Face half of a drone's remote control, 200,000 a year. Origin: middle of the lower edge, on the face; y up, depths behind the face.

- Back shell: joint 11.5 deep, 134 x 63.5 mm.
- Board: front 15.5 deep, holes at (±55, 19) and (±56.5, 50.5).
- Sticks: axes at (±44.5, 42), 10.5 deep, tilting 25°; domed caps of 11 mm radius, 19.4 across, kept in by the face.
- Four 8 mm buttons at (±25.3, 29.3) and (±38.6, 21.5); their 9.6 mm flanges stop 4 deep.
- Pilot lamp on the board, seen through the face at (20.4, 44.6).
- Shoulder buttons, centred on the joint: 8.6 mm at x ±47.8, 7.4 mm at x ±34.6.
- Two grips turn 90° about (±56.5, 5.8) on 4 mm shoulders, backs 8.5 deep, and must stay at either end. A 4 x 1.5 mm rubber ring under each screw's head, squeezed to 1.25 mm, draws the grip's hub onto this piece. Their heels reach 9.8 mm from the pivot and swing under the face.
- Phone clamp: barrel 31.2 mm long, axis at y 68.5, 3.2 deep, on 3 mm shoulder screws with 0.8 mm rings at its ends. Raised, its 31.2 mm wide heel, a wall from y 64.8 to 66, lies behind the hinge and must hold against 0.10 N m.

Nearly everything on the remote locates on this piece, so I put the holding features into one ABS moulding with 1.4 mm walls and 1.5° of draft.

The stick openings are 17.6 mm across, smaller than the caps, which keeps these in. Buttons run in 8.4 mm holes with collars that end 4 mm deep and stop the flanges. Four posts reach the board, and 2 mm screws from the back clamp board and shells together.

Each grip turns over four ridges, 0.25 mm high and 90° apart, so the same ridges hold it folded and open. The hinge lugs are about 2.5 mm thick, with 3.2 mm bores cored by two slides.

Behind each lug a spring finger, 9 mm long and 1.3 mm thick at its root, catches the raised clamp with a tooth that takes up only the last 1 mm of the finger and overlaps the clamp by 0.35 mm. As the finger bends, the tooth bears at its near end, 8 mm from the root, so the strain is about 1.5 x 1.3 x 0.35/8² = 1.1%. ABS bears about 1.8% once and 1.1% over and over, and the catch is worked at every use. A tooth 2.5 mm long with 0.45 mm of overlap would bear 6.5 mm from the root and strain the finger by 1.5 x 1.3 x 0.45/6.5² = 2.1%, which would be likely to crack it with use.

The catch still holds with this small tooth. At 2200 MPa, 5 mm wide and 1.2 mm thick on average, each finger presses with 3 x 2200 x 0.72 x 0.35/8³ = 3.2 N. Over the 40° ramp, with friction of 0.2, that takes 4.1 N to overcome, and two fingers 16.3 mm from the hinge axis hold 0.13 N m against the 0.10 needed. Raised diamonds and a chequer texture the face.

The part in CadQuery (millimetres):

```python
"""Remote front."""

import math
import cadquery as cq

SHELL = 1.2
DRAFT = 0.8
PIN_DRAFT = 0.6
PILOT = {1.4: 1.1, 1.7: 1.35, 2: 1.6}  # cored holes for thread-forming screws
RING_H = 0.8
RC_WALL = 1.4
RC_H = 63.5
RC_SPLIT = -11.5
RC_DRAFT = 1.5
RC_PLAN = [(67, 0, 13), (66, RC_H, 13)]
PANEL_HALF, CHEQUER_H, STEP, PILOT_LAMP = 17, 0.15, [(34, 11, 0), (25.5, 21, 1)], (20.4, 44.6)
BORDER = [(-1, 22.2, 0), (26, 22.2, 1.4), (34.3, 12.4, 1), (63, 12.4, 0), (63, 12, 0), (34.1, 12, 1.4), (25.8, 21.8, 1), (-1, 21.8, 0)]  # the groove under the textured fields
STICK = (44.5, 42)
RING_R = 13.5
FACE_BUTTONS, FACE_BUTTON_D = [(25.3, 29.3), (38.6, 21.5)], 8
TOP_BUTTONS = {"outer": (47.8, 8.6, 1.5), "inner": (34.6, 7.4, 3)}  # x, diameter, height
GRIP_AT, GRIP_R, GRIP_Z, GRIP_SWING = (56.5, 5.8), 5.5, -8.5, 90
GRIP_PIN = 4
GRIP_FLOOR = 2.2
HEEL_R = 9.8
HEEL_TIP = (33, 47)
GRIP_CLICK = 0.25
GRIP_RAMP = 40
GRIP_RIDGE = (2.7, 4.5)
RC_BOARD = (120, 43, 1.2)
RC_BOARD_AT = (0, 36, -16.7)
RC_SCREWS = [(55, 19), (56.5, 50.5)]
HINGE_AT = (0, 68.5, -3.2)
HINGE_R = 3.1
HINGE_D = 3
BARREL_HALF = 15.6
LUG_T = 2.4
REST_Y = 64.8
CATCH_Y = 66.6
CATCH_HALF = 2.5
CATCH_END = -20.5
CATCH_BITE = 0.35
CATCH_RAMP = 40


def outline(corners, inset=0.0, on="XY", offset=0.0):
    """A closed wire through corners (x, y, radius), moved inward by inset."""
    points = [cq.Vector(x, y) for x, y, _ in corners]
    way = math.copysign(1, sum(a.cross(b).z for a, b in zip(points, points[1:] + points[:1])))
    bends = []
    for k, (point, (_, _, radius)) in enumerate(zip(points, corners)):
        a, b = (point - points[k - 1]).normalized(), (points[(k + 1) % len(points)] - point).normalized()
        turn = math.atan2(a.cross(b).z, a.dot(b))
        point = point + cq.Vector(-a.y - b.y, a.x + b.x) * (way * inset / (1 + a.dot(b)))
        radius = radius and max(radius - math.copysign(1, turn) * way * inset, 0.2)
        reach = radius * math.tan(abs(turn) / 2)
        middle = point + (b - a).normalized() * (radius * (1 / math.cos(turn / 2) - 1)) if reach else None
        bends.append((point - a * reach, middle, point + b * reach))
    last = bends[0][0]
    wire = cq.Workplane(on).workplane(offset=offset).moveTo(last.x, last.y)
    for start, middle, end in bends:
        if (start - last).Length > 1e-5:
            wire = wire.lineTo(start.x, start.y)
        if middle is not None:
            wire = wire.threePointArc(middle, end)
        last = end
    return wire.close()


def flipped(corners):
    return [(-x, *rest) for x, *rest in reversed(corners)]


def whole(half):
    return half + flipped(half)


def both(*points):
    return [(side * x, *rest) for x, *rest in points for side in (1, -1)]


def rect(x0, x1, y0, y1, radius=0.0):
    return [(x0, y0, radius), (x1, y0, radius), (x1, y1, radius), (x0, y1, radius)]


def polar(radius, angle, centre=(0, 0)):
    return centre[0] + radius * math.cos(math.radians(angle)), centre[1] + radius * math.sin(math.radians(angle))


def around(centre, radius, start, end):
    """Corners that round a centre from one angle to another."""
    count = math.ceil(abs(end - start) / 100)
    step = (end - start) / count
    return [(*polar(radius / math.cos(math.radians(step / 2)), start + step * (k + 0.5), centre), radius) for k in range(count)]


def tooth(crest, foot, ramp, land=0.3):
    """A detent's tooth that points along x, with two equal ramps."""
    half = land / 2 + abs(crest - foot) / math.tan(math.radians(ramp))
    return [(foot, -half, 0), (crest, -land / 2, 0), (crest, land / 2, 0), (foot, half, 0)]


def pad(corners, z0, z1, draft=0.0, inset=0.0, on="XY"):
    """Extrudes an outline from z0 to z1; it narrows by draft on the way."""
    start = outline(corners, inset, on, z0)
    if not draft:
        return start.extrude(z1 - z0)
    end = outline(corners, inset + abs(z1 - z0) * math.tan(math.radians(draft)), on, z1)
    return cq.Workplane(obj=cq.Solid.makeLoft([start.val(), end.val()], True))


def post(d, z0, z1, draft=0.0):
    """A round boss or hole, d across at z0; it narrows by draft toward z1."""
    if not draft:
        return cq.Workplane("XY").workplane(offset=z0).circle(d / 2).extrude(z1 - z0)
    length = abs(z1 - z0)
    tip = d / 2 - length * math.tan(math.radians(draft))
    return cq.Workplane(obj=cq.Solid.makeCone(d / 2, tip, length, cq.Vector(0, 0, z0), cq.Vector(0, 0, z1 - z0)))


def pilot(screw, z0, z1):
    """The cored hole of a thread-forming screw, which enters at z0."""
    return post(PILOT[screw] + 0.05, z0, z1, PIN_DRAFT)


def turned(profile):
    """Revolves corners (r, z) or (r, z, radius) about z."""
    return outline([(*p, 0)[:3] for p in profile], on="XZ").revolve(360, (0, 0, 0), (0, 1, 0))


def placed(piece, *points):
    """Copies of a piece at points."""
    shape = piece.val()
    return cq.Workplane("XY").pushPoints(points).eachpoint(lambda at: shape.moved(at))


def grip_recess():
    x, y = GRIP_AT
    return whole([(x + GRIP_R + 0.2, -5, 0), (x + GRIP_R + 0.2, y + GRIP_R, GRIP_R)])


def heel_room():
    """Where the heel of a grip swings, under the face."""
    start, end, reach = HEEL_TIP[0] - 2, HEEL_TIP[1] + GRIP_SWING, HEEL_R + 0.3
    arc = [(x, y, reach - 1) for x, y, _ in around((0, 0), reach, start, end)]
    room = pad([(0, 0, 0), (GRIP_R + 0.1, -1.5, 0), (*polar(reach, start), 0), *arc, (*polar(reach, end), 0)],
               RC_SPLIT, -RC_WALL, PIN_DRAFT, (RC_SPLIT - GRIP_Z) * math.tan(math.radians(PIN_DRAFT)))
    return room.translate((*GRIP_AT, 0)).cut(pad(grip_recess(), RC_SPLIT, 0))


def step_plan():
    return [(STEP[0][0] + 1, 9.8, 0), STEP[1]]


def face_shell(inset):
    body = (
        pad(whole(RC_PLAN), RC_SPLIT - inset, -inset, RC_DRAFT, inset * 0.97)
        .faces(">Z").edges().fillet(2 - inset)
        .cut(pad(whole(step_plan()), -0.5 - inset, 1, inset=-inset))
        .cut(pad(grip_recess(), GRIP_Z - inset, 1, -RC_DRAFT, -inset))
    )
    if inset:
        for x, _ in both((GRIP_AT[0] + 9, 0)):
            body = body.cut(pad(rect(x - 3, x + 3, 0, 12.4), GRIP_Z - inset, 1, -RC_DRAFT))
        dish = turned([(0, -2 - inset), (9 + inset / 2, -2 - inset), (11.5 + inset, -inset), (11.5 + inset, 1), (0, 1)])
        body = body.cut(placed(dish, *both(STICK)))
    return body


def diamond():
    base = [(2.45, 0, -0.03), (0, 2.05, -0.03), (-2.45, 0, -0.03), (0, -2.05, -0.03)]
    sides = [[a, b, (0, 0, 0.45)] for a, b in zip(base, base[1:] + base[:1])]
    faces = [cq.Face.makeFromWires(cq.Wire.makePolygon([cq.Vector(*p) for p in side], close=True)) for side in [base, *sides]]
    return cq.Workplane(obj=cq.Solid.makeSolid(cq.Shell.makeShell(faces)))


def texture():
    """Raised diamonds on the side fields and a chequer on the middle panel."""
    def clear(x, y):
        return (PANEL_HALF + 2.8 < x < 62 and 14.3 < y < 59.2 and math.dist((x, y), STICK) > RING_R + 2.2 and (y > 24 or x + 0.85 * y > 47.5)
                and all(math.dist((x, y), b) > FACE_BUTTON_D / 2 + 2.7 for b in FACE_BUTTONS) and (x < 54 or y < 50 or math.dist((x, y), (53, 50.5)) < 9))
    spots = [(20 + 2.6 * i, 14.6 + 2.2 * j) for i in range(17) for j in range(21) if (i + j) % 2 == 0]
    diamonds = [s for s in both(*[s for s in spots if clear(*s)]) if math.dist(s, PILOT_LAMP) > 3.5]
    squares = [(2.7 * (i - 5.5), 23.5 + 2.6 * j) for i in range(12) for j in range(15) if (i + j) % 2 == 0]
    square = cq.Workplane("XY").box(2.4, 2.4, 2 * CHEQUER_H)
    return placed(diamond(), *diamonds).add(placed(square, *squares))


def lug_x():
    return BARREL_HALF + RING_H


def make_lug():
    _, hinge_y, _ = HINGE_AT
    side_view = [(60, -0.1, 0), (hinge_y + HINGE_R, -0.1, HINGE_R), (hinge_y + HINGE_R + 0.1, -12, 0), (60, -12, 0)]
    lug = (
        pad(rect(lug_x() - 0.08, lug_x() + LUG_T + 0.08, RC_H - 1, hinge_y + HINGE_R + 0.2), RC_SPLIT, 0, PIN_DRAFT)
        .intersect(pad(side_view, -120, 120, on="YZ"))
    )
    # a spring finger, whose tooth snaps over the heel of the raised clamp
    lug = lug.union(pad(rect(lug_x() - 0.08, lug_x() + SHELL, CATCH_Y - CATCH_HALF, CATCH_Y + CATCH_HALF), RC_SPLIT, CATCH_END, PIN_DRAFT))
    catch = pad(tooth(BARREL_HALF - CATCH_BITE, lug_x() + 0.1, CATCH_RAMP), CATCH_END, CATCH_END + 1)  # at the very tip, where it strains the finger least
    return lug.union(catch.translate((0, CATCH_Y, 0)))


def make_remote_front():
    board_top, (_, hinge_y, hinge_z) = RC_BOARD_AT[2] + RC_BOARD[2], HINGE_AT
    lug = make_lug()
    front = (
        face_shell(0)
        .union(pad(whole([(23.5, RC_H - 1, 0), (22, REST_Y, 1)]), RC_SPLIT, -2, DRAFT))
        .union(placed(pad(rect(-2.6, 2.6, -1, 0.7, 0.6), RC_SPLIT, -6, DRAFT), *both((27, RC_H))))
        .union(lug)
        .union(lug.mirror("YZ"))
        .cut(face_shell(RC_WALL))
    )

    ring = turned([(11, -0.5), (RING_R, -0.5), (RING_R, 0), (RING_R - 0.8, 1.2, 0.6), (11, 1.2)])
    well = turned([(0, -5), (8.8, -5), (8.8, -2), (9.2, -2), (11.3, 0), (11.8, 1.3), (0, 1.3)])
    front = front.union(placed(ring, *both(STICK))).cut(placed(well, *both(STICK)))

    buttons = both(*FACE_BUTTONS)
    front = (
        front.union(placed(post(FACE_BUTTON_D + 2.6, -1, -4, DRAFT), *buttons))
        .cut(placed(post(FACE_BUTTON_D + 0.4, 1, -5), *buttons))
        .cut(placed(post(FACE_BUTTON_D + 1.2, 1, -0.3), *buttons))
    )

    for x in (-PANEL_HALF, PANEL_HALF):
        front = front.cut(pad(rect(x - 0.25, x + 0.25, STEP[1][1] - 1, RC_H - 2), -0.3, 1))
    for x in (-PANEL_HALF, 0, PANEL_HALF):
        front = front.cut(pad(rect(x - 0.25, x + 0.25, 10, STEP[1][1]), -0.8, 1))
    for border in (BORDER, flipped(BORDER)):
        front = front.cut(pad(border, -0.25, 1))
    front = front.cut(placed(pad(rect(-1.3, 1.3, -0.7, 0.7, 0.6), 1, -RC_WALL), PILOT_LAMP))

    screws = both(*RC_SCREWS)
    front = front.union(placed(post(4.6, -1, board_top, PIN_DRAFT), *screws)).cut(placed(pilot(2, board_top, -4), *screws))

    x, y = GRIP_AT
    for side in (1, -1):  # the grips' stops and bearings
        front = front.union(pad(rect(side * (x - 13), side * (x - 5), y + GRIP_R + 0.6, y + GRIP_R + 2.7), -1, GRIP_Z - RC_WALL, PIN_DRAFT))
    room = heel_room()
    front = (
        front.union(placed(post(9.4, GRIP_Z - 1, GRIP_Z - GRIP_FLOOR), *both(GRIP_AT)))
        .cut(placed(post(GRIP_PIN + 0.2, GRIP_Z + 1, RC_SPLIT), *both(GRIP_AT)))
        .cut(room)
        .cut(room.mirror("YZ"))
    )

    # the ridges round a grip's pivot
    ridge = pad([(y, GRIP_Z + z, 0) for z, y, _ in tooth(GRIP_CLICK, -0.1, GRIP_RAMP, 0.6)], *GRIP_RIDGE, on="YZ")
    for angle in range(45, 360, GRIP_SWING):
        front = front.union(placed(ridge.rotate((0, 0, 0), (0, 0, 1), angle), *both(GRIP_AT)))

    for x, d, _ in TOP_BUTTONS.values():
        front = front.cut(
            cq.Workplane("XZ").workplane(offset=-RC_H - 1)
            .pushPoints(both((x, RC_SPLIT))).circle((d + 0.4) / 2).extrude(4)
        )
    front = front.cut(cq.Workplane("YZ").center(hinge_y, hinge_z).circle((HINGE_D + 0.2) / 2).extrude(20, both=True))
    return front.union(texture())


result = make_remote_front()
```
